- Bridges the 4 mm gap between a robot wrist's turning flange and its fixed housing, so that a rubber band can cover the gap without dragging on the flange.
- Seat: a land on each side of the gap, 72.4 mm across and 0.8 mm wide, between shoulders 75 mm across.
- The band lies on top and presses it down all round.
- Speed: up to 180°/s, or 114 mm/s at the land; no lubrication.
- Temperature: up to 45 °C above that at assembly.
- It must go on after the joint is closed, from the side.
- 16,000 a year, as one fixed seam uses it too.

Dry sliding under a light, steady pressure calls for PTFE. A ring that goes on from the side has to be open, so I cut a strip and roll it round; no mould is needed.

It is 0.5 mm thick, thin enough to follow the lands under the band's tension and stiff enough to bridge 4 mm. The lands and gap add up to 5.6 mm, so the strip is 5.5 mm wide and rests on both sides with little play. Inside it is 72.4 mm, the size of the lands.

PTFE grows far more than aluminium. On a length of 229 mm, 45 K adds about 1.2 mm (229 × 0.00012 × 45). Between about 18 and 25 °C its crystals change too, which adds up to 0.6%, or 1.4 mm, if the ring is fitted in a cool shop. The aluminium grows by 0.2 mm itself, so the butt needs 2.4 mm (1.2 + 1.4 − 0.2). I leave it open by 2.5 mm (`slide_gap`). With 1.2 mm, which is enough for the steady growth alone, the ends could meet and lift the ring. The band covers the butt.

The model, in build123d:

```python
"""Small slide ring."""

from types import SimpleNamespace
from build123d import *

RATIO = 101  # 200 and 202 teeth, flexspline fixed
EFFICIENCY = 0.75
BEARINGS = {6800: (10, 19, 5), 6802: (15, 24, 5), 6805: (25, 37, 7)}  # bore, outside, width
CAM_COLLAR = 1.5
SEAM_GAP = 4
SEAM_STEP = 1.3
BAND_W = 5.5
SLIDE_T = 0.5
PILOT_H = 4
FLANGE_T = 4.5
FLANGE_BOSS = 2.5
GEAR_PILOT_H = 2
HUB_LIP = (1.25, 1.5)  # behind the rear motor bearing: wide, thick; bored with the seat, it is the datum for the posts
STAR_AT, STAR_T, FRICTION_T = 7.6, 1.2, 0.8
SHIM_T = 0.5  # chosen from 0.2 to 0.8 in steps of 0.05, to set the slip torque
SPRING_FITTED = 4.5


def joint_size(**sizes):
    """The sizes of one joint module, with the heights that follow from them."""
    j = SimpleNamespace(**sizes)
    j.mouth = -j.out + j.rim + SEAM_GAP
    j.gear_front = -j.out + FLANGE_T
    j.cam_from = j.gear_front + GEAR_PILOT_H + 0.5
    j.ring_from = j.gear_front + j.spline_w
    j.hat_from = j.ring_from + j.ring_w + 0.5
    j.plate_from = j.hat_from + j.hat_t
    j.shoulder = j.plate_from + j.plate_t
    j.journal_r, j.seat_r, j.bearing_w = BEARINGS[j.bearing][0] / 2, BEARINGS[j.bearing][1] / 2, BEARINGS[j.bearing][2]
    j.front_bearing = j.cam_from - 1 - j.bearing_w
    j.rear_bearing = j.bearing_top - j.bearing_w
    j.hub_from, j.hub_to, j.lip_r = j.rear_bearing - j.ring_room, j.bearing_top + HUB_LIP[1], j.seat_r - HUB_LIP[0]
    j.tube_r, j.guide_r, j.guide_w = BEARINGS[j.tube_bearing][0] / 2, BEARINGS[j.tube_bearing][1] / 2, BEARINGS[j.tube_bearing][2]
    j.tube_from = -j.out - PILOT_H - FLANGE_BOSS
    j.star_at = j.deck + STAR_AT
    j.clutch_at = j.star_at + STAR_T + FRICTION_T
    j.clip_at = j.clutch_at + j.clutch_h + SHIM_T
    j.flats_from = j.star_at - FRICTION_T - 0.7
    j.pin_hole = j.pin_l - SPRING_FITTED + 1
    j.cam_to = j.cam_from + j.cam_w + CAM_COLLAR
    j.tab_r = j.board_r - 5.5
    j.plate_ring_r = j.race_r + 0.8
    j.rated = min(int(j.motor[0] * RATIO * EFFICIENCY), j.gear_torque[0])
    j.port_angles = [a for a in range(0, 360, j.port_step) if a % 180]
    j.gear_angles = [j.first_screw + k * 360 / j.screws for k in range(j.screws)]
    j.flange_angles = [(k + 0.5) * 360 / j.screws for k in range(j.screws)]
    return j


S = joint_size(
    name="Small", r=37.5, out=49, port=45.65, rim=3.5, blend=(7, 12), rim_z=23.5, slant=20.5,
    cap_shoulder=(36.4, 0.5, 43.5, 43.5), cap_top=(21, 57, 58.5), wells=True,
    post_r=29.5, post_angles=(45, 180, 315), screw=3, bolt_r=32, port_step=36,
    wall=3, pilot_r=28, keyhole=6.8, twist=12, thread=7.5, boss_w=6, locator=12, slide_gap=2.5,
    gear=14, gear_r=35, screws=8, first_screw=0, spline_r=25, spline_w=8, teeth_r=18.1, flange_screw_r=22,
    gear_pilot_r=18.5, ring_w=13, race_r=26.2, roller=2.4, hat_t=2.5, plate_t=3, cup_r=17.3, cup_t=0.4, sink=4.5,
    cam_r=13, cam_lift=0.2, cam_w=6, seal=(20, 26, 4), shaft_bore=11.5, bearing=6802, tube_bearing=6800, tube_d=10.5, tube_bore=8,
    stator_r=25, air_r=15, rotor_r=8.5, stack=(-12, 0), coil=3.5, slots=12, deck=9, deck_t=3.5, barrel_r=28.5, bearing_top=10, ring_room=0,
    clip_t=1, groove_r=7.15, pin_r=28.5, solenoid_r=27.5, pin_angle=148, lead_angle=247.5, lead_w=12, disc_r=13.5, ring_r=11, board_r=33.4,
    rollers=36, race_thread=5.5, gear_screw=25, flange_screw=16, coupling_screw=10, motor=(0.25, 0.8), amps=1.5,
    gear_torque=(14, 36), peak=28, slot_depth=10, pin_l=16, preload_t=0.3, preload_h=0.6, preload_free=1.1, preload=130, bridge_r=16.3,
    star_r=25.8, star_arm=(5.5, 4.2), star_fillet=4, shim_d=22, flats=13.8, clutch_t=0.5, clutch_h=0.7, clutch_free=0.95, clutch_force=150,
    sockets={"J1": (25.7, -10.6), "J2": (17, -6.2), "J3": (25, 10), "J4": (0, 19)}, motor_socket=22, brake_socket=(-8, 26),
    grams={"stator": 105, "rotor": 40, "wave cam": 19, "wave bearing": 12, "rigid ring": 52, "flexspline": 42, "outer race": 155, "inner race": 96, "roller set": 8},
)


def half_section(points):
    """The face of (radius, height) points that a round piece is revolved from."""
    with BuildSketch(Plane.XZ) as section:
        Polygon(*points, align=None)
    return section.sketch


def ring_section(r0, r1, z0, z1):
    return half_section([(r0, z0), (r1, z0), (r1, z1), (r0, z1)])


j = S

with BuildPart() as part:
    revolve(ring_section(j.r - SEAM_STEP, j.r - SEAM_STEP + SLIDE_T, 0, BAND_W), Axis.Z)
    with Locations((j.r, 0, 0)):
        Box(10, j.slide_gap, 3 * BAND_W, mode=Mode.SUBTRACT)  # room for 45 K of growth and the PTFE's crystal change

result = part.part
```
